Each document pocket turns on two of these, one at either end of its hinge side. The same part must serve both. Distances are from the pocket's outer edge, along the hinge line.

- Pocket: a soft 3 mm PVC bead over 1.8 mm spring wire. It is straight from 6 mm inside the edge, and turns the corner before that. A flat fin, 1.52 mm thick, runs along its inner side.
- Lower rail: a slot 4.25 mm wide in a lip 1.5 mm outside the edge; a floor at 8.7 mm carries the pocket.
- Upper rail: the same slot at 4 mm, a ceiling at 11.2 mm; 1 mm of end play is wanted.
- The next pocket's bead, 1.5 mm in radius, passes 3.5 mm from the hinge line.
- Load: 62 N at the lip, square to the pocket; 78 N in misuse.
- 36,000 turns, indoors, with oily hands. One million a year.

A million a year suits a multi-slide, so pin, neck and clasp are one blank of 0.6 mm stainless 304, soft enough to crimp.

Pin and clasp are 3.8 mm across, which leaves 0.45 mm in the slot and 0.1 mm to the next bead. The pin is 8.7 mm long and stands on the lower floor. At the top it is set 1.5 mm out for the end play, so its clasp overlaps the bend slightly.

The clasp wraps 288 degrees, open for the fin. It grips 21 mm of bead, 0.2 mm a side, and PVC rises into three pairs of notches.

A 6 mm neck is cut open where the bead turns the corner. At the top its far end is 8.5 mm from the lip: 62 x 8.5 / 2.7 mm³ = 195 MPa, against 230 for soft strip. Misuse gives 245 and relies on work hardening, so never anneal it. Twist of the open neck needs a test.

The part in CadQuery (millimetres):

```python
"""Pivot. As crimped: pin toward +x, clasp toward -x, open toward +y."""

from math import degrees
import cadquery as cq

BRACKET_T = 0.8
RAIL_H = 8
BEAD = 3
LIFT = 1.5  # of the frame above the bottom rail
PIVOT_T, SEAM, TIP_CHAMFER = 0.6, 0.2, 0.2
CRIMP = 0.2  # a side, into the soft bead
PIVOT_D = BEAD - 2 * CRIMP + 2 * PIVOT_T
CLASP_L, CLASP_WRAP = 27, 288
NECK_L, NECK_Y, NECK_R = 6, 0.4, 1  # the notch through which the bead turns the corner: length, floor, corners
NOTCH_R, NOTCHES = 1.5, (11, 17, 23)
PIN_L = LIFT + RAIL_H - BRACKET_T  # the lower pin stands on the floor of its rail

outer = PIVOT_D / 2
inner = outer - PIVOT_T
pin_wrap = 360 - degrees(SEAM / (outer - PIVOT_T / 2))

clasp = (
    cq.Workplane("XY")
    .moveTo(-CLASP_L, inner)
    .rect(CLASP_L, PIVOT_T, centered=False)
    .revolve(CLASP_WRAP, (0, 0, 0), (1, 0, 0))
    .rotate((0, 0, 0), (1, 0, 0), 180 - CLASP_WRAP / 2)
)
pin = (
    cq.Workplane("XY")
    .polyline([
        (0, inner),
        (PIN_L, inner),
        (PIN_L, outer - TIP_CHAMFER),
        (PIN_L - TIP_CHAMFER, outer),
        (0, outer),
    ])
    .close()
    .revolve(pin_wrap, (0, 0, 0), (1, 0, 0))
    .rotate((0, 0, 0), (1, 0, 0), 180 - pin_wrap / 2)
)
neck = (
    cq.Workplane("XY", origin=(-NECK_L, NECK_Y, 0))
    .box(NECK_L, PIVOT_D, PIVOT_D, centered=(False, False, True))
    .edges("|Z")
    .fillet(NECK_R)
)
notches = (
    cq.Workplane("XY")
    .pushPoints([(-x, outer) for x in NOTCHES])
    .circle(NOTCH_R)
    .extrude(outer, both=True)
)

result = clasp.union(pin).cut(neck).cut(notches)
```
